Needed: 30,000 a year of the cover for the back of a 42 mm square stepper motor. It holds the rear bearing and lets four leads out. Distances run inward from the outer face.

- Stator from 8.5 mm: bore 26 H6, corners on a 50 mm circle. The bearing must be true to the bore within 0.02 mm. The rotor starts at 11.8 mm. Its 5 mm shaft ends at 2 mm, where a centre guides it from outside as the rotor goes in.
- Bearing 16 × 5 mm from 2.4 to 7.4 mm, sliding, with 0.9 mm of spring and shims behind it (29 N). Radial load 12 N.
- Coils, board and leads fill an octagonal ring, 27.8 mm inside and 38.1 mm across flats, 6.2 mm out of the stator. Up to 4.4 mm they leave a 9 mm circle free round each screw. A 0.25 mm insulating sheet lies behind them, on the cap's floor.
- A lug on the winding's insulator, 1.8 mm wide and 3 mm high, out to 20.4 mm. Seen from the stator with the grommet on top, it lies 4.5 mm above the diagonal of the lower left corner.
- Four M3 screws on a 31 mm square, heads 5.2 × 2.1 mm, seated at 2.5 mm, 1,000 N each.
- Lead grommet in the middle of one side: neck 7 mm wide for a 1.2 mm wall, 11 mm wide inside, 6.7 mm long.

Most of this shape is pocket, notch and sunk seats, which a die gives free of machining. The cap is cast in A380; the spigot, the bearing seat and the rim that meets the stator are turned and the screw holes drilled.

The spigot (26.015 mm), the seat (16.006 mm) and the rim are turned in one clamping, which keeps the bearing true and square to the stator. The seat stops 1.5 mm from the outer face, so that 0.9 mm of spring and shims brings the bearing to 2.4 mm. It is 9 mm deep, of which bearing, spring and shims take 5.9 mm.

The screw heads sink 2.5 mm, but the floor is only 1.8 mm thick, and their 5.8 mm holes would break into the pocket's side by 0.3 mm. Bosses of 8.4 mm, reaching to 3.8 mm, close them there with 1.3 mm of metal. The heads themselves bear on the solid corners, 6 mm thick.

The grommet's notch opens toward the stator, so the grommet slides in as the cap goes on. Inside, it widens to 11 mm behind a 1.1 mm wall, which traps the grommet.

The outer face has an 8 mm opening in its middle, for the centre that guides the shaft. Outer walls draft 1°, the pocket 3°.

The part in CadQuery (millimetres):

```python
"""Rear cap."""

import math
import cadquery as cq

FRAME = 42
BODY_L = 60
HOLE_SQUARE = 31
AXIS_H = FRAME / 2
LEAD_IN = 0.3
SHEET = 0.5
STATOR_SHEETS = 86
STACK_L = STATOR_SHEETS * SHEET
STACK_CORNER_D = 50
CORNER_BLEND = 1.5
BORE_D = 26  # H6, honed in the finished stack
POLES = 8
POLE_PITCH = 360 / POLES
BEARING_D = 16
SEAT_PLAY = 0.006  # the outer rings slide under the preload
SEAT_D = BEARING_D + SEAT_PLAY
CAP_L = (BODY_L - STACK_L) / 2
CAP_CORNER_D = 54
CAP_DRAFT, CORE_DRAFT = 1, 3
CAP_EDGE_R = 0.5
EAR_H = 2
EAR_ROOT, EAR_TOP = 14, 15.5  # where an ear starts, from the middle of a flat
EAR_BORE = STACK_CORNER_D + 0.3  # clear of the painted stack: the spigot centres
POCKET_R, POCKET_DEPTH, POCKET_CORNER, POCKET_FILLET = 19.6, 6.7, 1.5, 0.8  # room for the coil ends and the lead board
FLOOR_T = CAP_L - POCKET_DEPTH
HUB_D, HUB_FILLET = 27.4, 0.5  # at its root
SPIGOT_D = BORE_D + 0.015  # light press in the honed bore
SPIGOT_LAND, SPIGOT_LEAD, SPIGOT_LEAD_ANGLE = 3 * SHEET, 0.5, 15  # the shallow cone spreads the poles without shaving
SPIGOT_H = SPIGOT_LAND + SPIGOT_LEAD
SPIGOT_RELIEF = 0.3
OPENING_D, OPENING_EDGE_R = 8, 0.4
SCREW_HOLE_D = 3.4  # in the rear cap and the stack
REAR_WALL = 1.5  # behind the shim
SINK_D, SINK_DEPTH = 5.8, 2.5
BOSS_D, BOSS_H = 8.4, 3.8  # behind each sunk screw head
NOTCH_W = 7
WING_W = 11
WING_WALL = 1.2
LINER_PLAY = 0.02
RIM_R = 19.05
RIM_T = 0.8
LUG_W, LUG_R, LUG_H, LUG_ASIDE, LUG_PLAY, LUG_ROOM = 1.8, 20.4, 3, 4.5, 0.1, 0.4
FILM_R = 17.5


def slope(degrees):
    return math.tan(math.radians(degrees))


def facing_down(z):
    return cq.Plane(origin=(0, 0, z), xDir=(1, 0, 0), normal=(0, 0, -1))


HOLE_CENTRES = [(sx * HOLE_SQUARE / 2, sy * HOLE_SQUARE / 2) for sx, sy in ((1, 1), (-1, 1), (-1, -1), (1, -1))]


def frame_outline(corner_d):
    """The square frame, its corners taken off by a circle."""
    return cq.Sketch().rect(FRAME, FRAME).circle(corner_d / 2, mode="i").vertices().fillet(CORNER_BLEND)


def octagon(flat_r, corner_r):
    r = flat_r / math.cos(math.pi / POLES)
    angles = [math.radians((i + 0.5) * POLE_PITCH) for i in range(POLES)]
    points = [(r * math.cos(a), r * math.sin(a)) for a in angles]
    return cq.Sketch().polygon(points + points[:1]).vertices().fillet(corner_r)


def cap_ears(bore_d):
    """Four ears on the corners of a cap, which lap the corners of the stack."""
    ears = (
        cq.Workplane(origin=(0, 0, CAP_L))
        .placeSketch(frame_outline(CAP_CORNER_D))
        .extrude(EAR_H, taper=CAP_DRAFT)
        .faces(">Z")
        .edges()
        .fillet(CAP_EDGE_R)
        .cut(cq.Workplane().circle(bore_d / 2).extrude(2 * CAP_L))
        .cut(cq.Solid.makeCone(bore_d / 2, bore_d / 2 + LEAD_IN, LEAD_IN, pnt=(0, 0, CAP_L + EAR_H - LEAD_IN)))
    )
    for plane in ("XZ", "YZ"):
        gap = (
            cq.Workplane(plane)
            .polyline([(-EAR_ROOT, CAP_L), (EAR_ROOT, CAP_L), (EAR_TOP, CAP_L + EAR_H), (-EAR_TOP, CAP_L + EAR_H)])
            .close()
            .extrude(FRAME, both=True)
        )
        ears = ears.cut(gap)
    return ears


def cap_pocket():
    """The room for the coil ends, between a cap's wall and its hub."""
    hub = cq.Solid.makeCone(HUB_D / 2, HUB_D / 2 - POCKET_DEPTH * slope(CORE_DRAFT), POCKET_DEPTH, pnt=(0, 0, FLOOR_T))
    return (
        cq.Workplane(facing_down(CAP_L))
        .placeSketch(octagon(POCKET_R, POCKET_CORNER))
        .extrude(POCKET_DEPTH, taper=CORE_DRAFT)
        .faces("<Z")
        .edges()
        .fillet(POCKET_FILLET)
        .cut(hub)
        .faces("<Z")
        .edges(cq.selectors.NearestToPointSelector((0, 0, FLOOR_T)))
        .fillet(HUB_FILLET)
    )


def lug_block(width, reach, height):
    """A drafted block on the x axis, from the inside of the insulator's rim outward."""
    root = RIM_R - RIM_T + LINER_PLAY
    return (
        cq.Workplane()
        .center((root + reach) / 2, 0)
        .rect(reach - root, width)
        .extrude(height, taper=CORE_DRAFT)
        .edges("not #Z")
        .fillet(CAP_EDGE_R)
    )


def lug_place(side):
    """Beside a lower screw hole. Cap and insulator face each other, so each has it on its own side."""
    return cq.Location((0, 0, 0), (0, 0, 1), side * POLE_PITCH - 90) * cq.Location((0, side * LUG_ASIDE, 0))


def lug_pocket():
    """The pocket for the insulator's lug, in a cap's wall."""
    block = lug_block(LUG_W + 2 * LUG_PLAY, LUG_R + LUG_ROOM, LUG_H + LUG_ROOM)
    return cq.Workplane(obj=block.val().moved(lug_place(-1) * cq.Location(facing_down(CAP_L))))


def cap_shell(seat_floor):
    """Wall, ears, pockets, spigot and bearing seat. The outer face lies on z = 0."""
    top, root = CAP_L + SPIGOT_H, CAP_L - SPIGOT_RELIEF
    relief = cq.Workplane(origin=(0, 0, root)).circle(HUB_D / 2).extrude(SPIGOT_RELIEF)
    spigot = cq.Workplane(origin=(0, 0, root)).circle(SPIGOT_D / 2).extrude(SPIGOT_RELIEF + SPIGOT_LAND)
    lead = cq.Solid.makeCone(
        SPIGOT_D / 2,
        SPIGOT_D / 2 - SPIGOT_LEAD * slope(SPIGOT_LEAD_ANGLE),
        SPIGOT_LEAD,
        pnt=(0, 0, top - SPIGOT_LEAD),
    )
    seat = cq.Workplane(origin=(0, 0, seat_floor)).circle(SEAT_D / 2).extrude(top - seat_floor)
    return (
        cq.Workplane(facing_down(CAP_L))
        .placeSketch(frame_outline(CAP_CORNER_D))
        .extrude(CAP_L, taper=CAP_DRAFT)
        .cut(cap_pocket())
        .cut(lug_pocket())
        .union(cap_ears(EAR_BORE))
        .cut(relief)
        .union(spigot)
        .union(cq.Workplane(obj=lead))
        .cut(seat)
        .cut(cq.Solid.makeCone(SEAT_D / 2, SEAT_D / 2 + LEAD_IN, LEAD_IN, pnt=(0, 0, top - LEAD_IN)))
    )


def notch_outline(wider):
    """Half the notch's corners on each side, every edge moved outward."""
    back = AXIS_H - WING_WALL + wider
    front, end = FILM_R - wider, back + 2 * WING_WALL
    wing, notch = WING_W / 2 + wider, NOTCH_W / 2 + wider
    right = [(wing, front), (wing, back), (notch, back), (notch, end)]
    return right + [(-x, y) for x, y in reversed(right)]


def lead_notch():
    """The notch for the grommet in the rear cap's upper wall, with the recess for its wings."""
    height = POCKET_DEPTH + EAR_H
    return (
        cq.Workplane(origin=(0, 0, FLOOR_T))
        .polyline(notch_outline(0))
        .close()
        .workplane(offset=height)
        .polyline(notch_outline(height * slope(CAP_DRAFT)))
        .close()
        .loft(ruled=True)
    )


def rear_cap_body():
    opening = cq.Solid.makeCone(OPENING_D / 2 + REAR_WALL * slope(CORE_DRAFT), OPENING_D / 2, REAR_WALL)
    cap = (
        cap_shell(REAR_WALL)
        .faces("<Z")
        .edges()
        .fillet(CAP_EDGE_R)
        .cut(lead_notch())
        .cut(opening)
        .faces("<Z")
        .edges(cq.selectors.NearestToPointSelector((0, 0, 0)))
        .fillet(OPENING_EDGE_R)
    )
    # Sunk seats for the tie screws
    bosses = (
        cq.Workplane(origin=(0, 0, FLOOR_T))
        .pushPoints(HOLE_CENTRES)
        .circle(BOSS_D / 2)
        .extrude(BOSS_H - FLOOR_T, taper=CORE_DRAFT)
    )
    sinks = (
        cq.Workplane()
        .pushPoints(HOLE_CENTRES)
        .circle(SINK_D / 2 + SINK_DEPTH * slope(CORE_DRAFT))
        .extrude(SINK_DEPTH, taper=CORE_DRAFT)
    )
    return cap.union(bosses).cut(sinks)


body = rear_cap_body()
screw_holes = cq.Workplane().pushPoints(HOLE_CENTRES).circle(SCREW_HOLE_D / 2).extrude(CAP_L)

result = body.cut(screw_holes)
```
